- A stub axle that takes drive from a chain sprocket inside a robot's hull to a wheel outside.
- Datum: distance from the hull's middle plane, in mm.
- Sprocket: bore 25 with an 8 mm keyway, from 105.2 to 154, then a spacer to 162. An M8 bolt and washer clamp it from the inner end.
- Bearings, bore 25: 162 to 180 and 219 to 234, with a spacer between them.
- Shaft seal for a 32 mm surface: 239 to 246.
- Wheel hub of aluminium 7075: bore 25 with an 8 mm keyway, from 250 to 316. A 6 mm washer and an M16 lock nut, 19.6 mm high, hold it.
- Torque: 98 N m continuous, 200 peak.
- Worst chain pulls, both forward: 3.5 kN at 108.8, 4.7 kN at 150.4.
- Wheel load at 275: up to 1,730 N.
- Wet and muddy outside the seal.
- 60 a year, two in each robot.

Bending by the chains governs. At worst, 3.5 kN acts 62 mm and 4.7 kN 21 mm from the middle of the inner bearing: 317 N m, or 207 MPa in 25 mm. The shaft turns under these pulls, so the bending reverses at every turn; at the continuous torque it is 101 MPa. A pressed-on bearing about halves what a steel bears endlessly, to some 90 MPa for mild steel and 140 for normalised C45. So I take C45, turned and then ground at the bearing seats and the seal's collar. The peak stays below its yield of 305 MPa but uses up life, so it is for short pulls only.

A 32 mm collar from 234 to 250 does three jobs: the outer bearing and the hub each stop against it, and the seal runs on it.

The inner keyway is open at the end. A square-ended key then bears on its full 45 mm, at 118 MPa on the sprocket's side at peak. 

Both ends stop short of what they clamp. The shaft begins 1 mm inside the sprocket, and its 25 mm part ends 4 mm inside the hub, so bolt and nut press on the parts and not on the shaft.

CAD program (build123d, mm):

```python
"""Middle axle."""

from functools import cache
from build123d import *

PITCH = {3: 0.5, 4: 0.7, 5: 0.8, 6: 1, 8: 1.25, 10: 1.5, 16: 2}
AXLE_D = 25
COLLAR_D = 32
KEY_W = 8
KEY_H = 7
KEY_DEPTH = 4
HUB_KEY = 40
LONG_KEY = 45
BEARING_W = 15
TWIN_BEARING_W = 18
SPACER_L, SPROCKET_SPACER_L = 39, 8
SHAFT_SEAT_D = 25.01
INNER_BEARING_Y = 162
OUTER_BEARING_Y = INNER_BEARING_Y + TWIN_BEARING_W + SPACER_L
COLLAR_Y = OUTER_BEARING_Y + BEARING_W
HUB_Y = 250
HUB_END_Y = 316
AXLE_END_Y = 342
HUB_KEY_Y = HUB_Y + 30
AXLE_TAP = 19
SPROCKET_L = 28
ROW_PITCH = 20.8
SPROCKET_Y = INNER_BEARING_Y - SPROCKET_SPACER_L - SPROCKET_L
MIDDLE_AXLE_Y = SPROCKET_Y - ROW_PITCH + 1
SIDE = Plane.XZ
HIGH = (Align.CENTER, Align.CENTER, Align.MAX)


def profile(corners, plane=Plane.XY):
    """A sketch of one closed outline. A corner (x, y, r) is rounded."""
    with BuildSketch(plane) as sketch:
        Polygon(*[corner[:2] for corner in corners], align=None)
        for x, y, radius in (corner for corner in corners if len(corner) > 2):
            fillet(sketch.vertices().sort_by_distance((x, y))[0], radius)
    return sketch.sketch


def drill(d, places, plane=Plane.XY, depth=None):
    """Holes square to a plane: through all, or from the plane down to a depth."""
    with Locations(*[plane.location * Pos(*place) for place in places]):
        if depth:
            Cylinder(d / 2, depth, align=HIGH, mode=Mode.SUBTRACT)
        else:
            Hole(d / 2, 1000)


def tap(d, places, plane, depth):
    """Blind tapped holes, drilled three pitches deeper than their thread."""
    drill(d, places, plane, depth)
    drill(round(d - PITCH[d] + 0.001, 1), places, plane, depth + 3 * PITCH[d])


def spin(corners, mode=Mode.ADD):
    """An outline of (radius, z) revolved about Z."""
    revolve(profile(corners, SIDE), Axis.Z, mode=mode)


def face(origin, way, x_dir=None):
    """The plane of a face that looks along way."""
    return Plane(origin, x_dir=x_dir or ((0, 1, 0) if abs(Vector(way).normalized().X) > 0.9 else (1, 0, 0)), z_dir=way)


UP = (0, 0, 1)
DOWN = (0, 0, -1)
LEFT = (0, 1, 0)


def keyway(z, length):
    """A keyway with round ends on the +y side of an axle."""
    with BuildSketch(face((0, AXLE_D / 2 - KEY_DEPTH, z), LEFT, UP)) as sketch:
        SlotOverall(length, KEY_W)
    extrude(sketch.sketch, KEY_H, mode=Mode.SUBTRACT)


def axle(inner_end, key):
    """z is the distance from the middle of the hull."""
    seat, slip, collar, thread_y = SHAFT_SEAT_D / 2, (AXLE_D - 0.04) / 2, COLLAR_D / 2, HUB_END_Y - 4
    with BuildPart() as shaft:
        spin([(0, inner_end), (slip - 1, inner_end), (slip, inner_end + 1), (slip, INNER_BEARING_Y - 2), (seat, INNER_BEARING_Y - 1), (seat, COLLAR_Y), (collar - 1, COLLAR_Y), (collar, COLLAR_Y + 3), (collar, HUB_Y - 0.5), (collar - 0.5, HUB_Y),
              (slip, HUB_Y), (slip, thread_y - 1), (slip - 1, thread_y), (6.5, thread_y), (6.5, HUB_END_Y), (8, HUB_END_Y), (8, AXLE_END_Y - 1.5), (6.5, AXLE_END_Y), (0, AXLE_END_Y)])
        tap(8, [(0, 0)], face((0, 0, inner_end), DOWN), AXLE_TAP)
        keyway(inner_end + key / 2, key + KEY_W)  # open at the end, for a square key that bears on its whole length
        keyway(HUB_KEY_Y, HUB_KEY)
    return shaft.part


@cache
def make_middle_axle():
    return axle(MIDDLE_AXLE_Y, LONG_KEY)


result = make_middle_axle()
```
